An open ABS channel leads air from a robot vacuum's bin to its blower, and this part closes the top. From the blower's axis at the channel's rim, the outline is an arc of 20 mm radius about the axis that widens to a mouth 67.5 mm behind it, reaching from 2.6 mm left to 72.6 mm right, with walls about 1.4 mm thick at the rim and the last 8 mm of the sides straight. Suction reaches 1,200 Pa, ribs of the robot's shell hang 5.6 mm above the rim, a 1.8 mm switch lead must be held where it crosses at 55 mm right and 48 mm behind, and 100,000 are needed a year.

At 1,200 Pa over about 48.6 cm² the suction pulls the cover down with 5.8 N, onto its own joint. A flat plate of 1.6 mm is enough. It is moulded in ABS like the channel, so it can be welded on ultrasonically: airtight, with no screws or gasket. Flat on flat, the joint would melt unevenly and could leak, so the plate's underside has an energy director: a pointed ridge 0.4 mm high and 0.8 mm wide that runs along the middle of the walls, about 0.85 mm in from the plate's edge, and melts away in the weld. The model shows the ridge as moulded but the plate at its welded height, so the ridge reaches 0.4 mm below the rim.

The plate repeats the channel's outline. A lip 1.1 mm wide and 1.2 mm deep hangs just inside the walls and centres the cover for welding, with about 0.2 mm of play. It stops 3 mm short of the mouth and is open there, so the end that meets the bin's seal stays flat and clear.

On top, two prongs 3.4 mm apart hold the switch lead in the direction it runs. They rise 3.6 mm from the plate, to 5.2 mm above the rim, which stays 0.4 mm below the level of the shell's ribs.

The model, in build123d:

```python
"""Duct cover. The origin lies on the floor under the robot's centre, with x to the right, y ahead and z up; the blower's axis stands at FAN, and the channel's rim is at z = 65.4."""

import math
from build123d import *

THIN = 1.6
DRAFT = 0.5
DIRECTOR = 0.4  # height of the ridge that melts in the weld
RIM_Z = 68
FAN = (-35, 10)
DUCT_Z, DUCT_X, DUCT_Y, DUCT_R, DUCT_FORK = (56, 65.4), 36, -57.5, 20, (20, -38)


def polar(r, angle, centre=(0, 0)):
    return centre[0] + r * math.cos(math.radians(angle)), centre[1] + r * math.sin(math.radians(angle))


def rect(x0, x1, y0, y1, radius=0):
    with BuildSketch() as outline:
        with Locations(((x0 + x1) / 2, (y0 + y1) / 2)):
            Rectangle(abs(x1 - x0), abs(y1 - y0))
        if radius:
            fillet(outline.vertices(), radius)
    return outline.sketch


def profile(*steps):
    """A closed outline of lines; a step of two points is an arc through the first to the second."""
    here, edges = steps[0], []
    for step in (*steps[1:], steps[0]):
        if isinstance(step[0], tuple):
            edges.append(Edge.make_three_point_arc(here, *step))
            here = step[1]
        elif math.dist(step, here) > 1e-6:
            edges.append(Edge.make_line(here, step))
            here = step
    with BuildSketch() as outline:
        add(Face(Wire(edges)))
    return outline.sketch


def drawn(outline, z0, z1, draft=DRAFT):
    """An outline extruded from z0 to z1, narrowing on its way by the draft."""
    solids = []
    for face in outline.faces():
        solid = Solid.extrude(Pos(0, 0, z0) * face, (0, 0, z1 - z0))
        if draft:
            walls = [f for f in solid.faces() if abs(f.normal_at().Z) < 0.5]
            solid = solid.draft(walls, Plane((0, 0, z0), z_dir=(0, 0, z1 - z0)), draft)
        solids.append(solid)
    return Part(solids)


def pad(outline, z0, z1, draft=DRAFT):
    add(drawn(outline, z0, z1, draft))


def wire_fork(place, z0, z1):
    """Two prongs with a lead between them, which runs along the x axis of their place."""
    for side in (1, -1):
        pad(place * rect(-1.5, 1.5, side * 1.7, side * (1.7 + THIN)), z0, z1)


def duct_outline(inset=0.0, mouth_y=DUCT_Y):
    (x, y), r = FAN, DUCT_R - inset
    return profile((-DUCT_X - THIN + inset, mouth_y), (DUCT_X + THIN - inset, mouth_y), (DUCT_X + THIN - inset, DUCT_Y + 8 - inset / 2),
                   polar(r, 45, FAN), ((x, y + r), polar(r, 195, FAN)), (-DUCT_X - THIN + inset, DUCT_Y + 8))


with BuildPart() as cover:
    pad(duct_outline(), DUCT_Z[1], DUCT_Z[1] + THIN, 0)
    pad(duct_outline(THIN + 0.2, DUCT_Y + 3) - duct_outline(THIN + 1.3, DUCT_Y), DUCT_Z[1], DUCT_Z[1] - 1.2, 0)
    # The energy director follows the middle of the walls and is open across the mouth; the plate sinks onto the rim as it melts
    pad(duct_outline(0.45) - duct_outline(1.25, DUCT_Y - 1), DUCT_Z[1], DUCT_Z[1] - DIRECTOR, 40)
    wire_fork(Pos(*DUCT_FORK) * Rot(0, 0, -60), DUCT_Z[1] + THIN, RIM_Z + 2.6)

result = cover.part
```
